- One of two guards beside the nose camera of a 1.6 kg quadcopter. It takes the blow in a nose landing and ties the lower plate to the top plate.
- Datum: x from the craft's centre (nose toward −x), z from the ground.
- Lower plate's top face: z = 4.15. Top plate's underside: z = 34.65. Both plates end at x = -78, and ahead of that the hoop may reach lower. An M3 screw comes through each at x = -74.3, reaching 3.5 to 4 mm in.
- A flat side plate lies against the inner face; an M2 screw passes through both at (-83.5, 6).
- The camera tilts 0 to 40° up about (-79, 21.5). Its lens rim sweeps a radius of 14 mm.
- A pack lies on the top plate, so nothing may stand above it.
- 6,000 a year.

Blows in any direction and threads in a narrow section call for a strong metal, so the hoop is 7075-T6, milled flat from plate. It is the same on both faces, so one shape serves left and right.

It is 5 mm wide, which leaves 1 mm on each side of the M3 threads. The bosses at top and bottom are 4.5 mm deep and threaded right through, enough for screws that reach 4 mm in. Between them the hoop runs forward as a slim rail, 2 mm thick at the front, at x = -94.2. All outer edges are bevelled by 0.4 mm.

The front's two upper bends have 13 mm radii, so the nose slides instead of digging in. The price is cover for the lens: when the camera is tilted, its upper rim stands about 0.6 mm outside the curve. The rail's strength in a real landing is to be tested.

CAD program (CadQuery, mm):

```python
"""Cage hoop. Lies flat: x as in the craft, y is the craft's height."""

import math

import cadquery as cq

M3 = 3
M2_CLEAR = 2.2
BUTTON_H = 1.65
PLATE_T = 2.5
ARM_T = 6
STANDOFF_L = 22
Z_LOWER = BUTTON_H  # the craft stands on its screw heads
Z_ARM = Z_LOWER + PLATE_T
Z_MAIN = Z_ARM + ARM_T
Z_DECK = Z_MAIN + PLATE_T
Z_TOP = Z_DECK + STANDOFF_L
CAGE_POST = (-74.3, 14)
HOOP_W, HOOP_BOSS, HOOP_END, HOOP_BEVEL = 5, 4.5, -70.3, 0.4
CAGE_SCREW = (-83.5, 6)


def outline(corners, plane="XY"):
    """A closed flat outline through corners (x, y, radius)."""
    points = [cq.Vector(x, y) for x, y, _ in corners]
    sketch = cq.Workplane(plane)
    for i, (x, y, radius) in enumerate(corners):
        corner = points[i]
        back = (points[i - 1] - corner).normalized()
        ahead = (points[(i + 1) % len(points)] - corner).normalized()
        half = back.getAngle(ahead) / 2
        start = corner + back * (radius / math.tan(half))
        end = corner + ahead * (radius / math.tan(half))
        middle = corner + (back + ahead).normalized() * (radius / math.sin(half) - radius)
        sketch = sketch.lineTo(start.x, start.y) if i else sketch.moveTo(start.x, start.y)
        sketch = sketch.threePointArc((middle.x, middle.y), (end.x, end.y))
    return sketch.close()


foot, head = Z_ARM + HOOP_BOSS, Z_TOP - HOOP_BOSS
outer = [(HOOP_END, Z_TOP, 0.5), (-86.5, Z_TOP, 13), (-94.2, 24, 13), (-94.2, 12.3, 3), (-88.7, 9.6, 5), (-85.7, 3, 3), (-80.6, 3, 1), (-79.4, Z_ARM, 1.6), (HOOP_END, Z_ARM, 0.5)]
inner = [(HOOP_END, foot, 0.5), (-84.5, foot, 4), (-87.5, 11.8, 4), (-92.2, 14.2, 1.6), (-92.2, 23.4, 12), (-85.6, 32.4, 9), (-80, 32.4, 1.6), (-78, head, 1), (HOOP_END, head, 0.5)]

hoop = outline(outer + inner).extrude(HOOP_W).faces("|Z").edges().chamfer(HOOP_BEVEL)
screw_hole = cq.Workplane("XY").pushPoints([CAGE_SCREW]).circle(M2_CLEAR / 2).extrude(HOOP_W)
post_holes = cq.Workplane("XZ").pushPoints([(CAGE_POST[0], HOOP_W / 2)]).circle(M3 / 2).extrude(-Z_TOP)

result = hoop.cut(screw_hole).cut(post_holes)
```
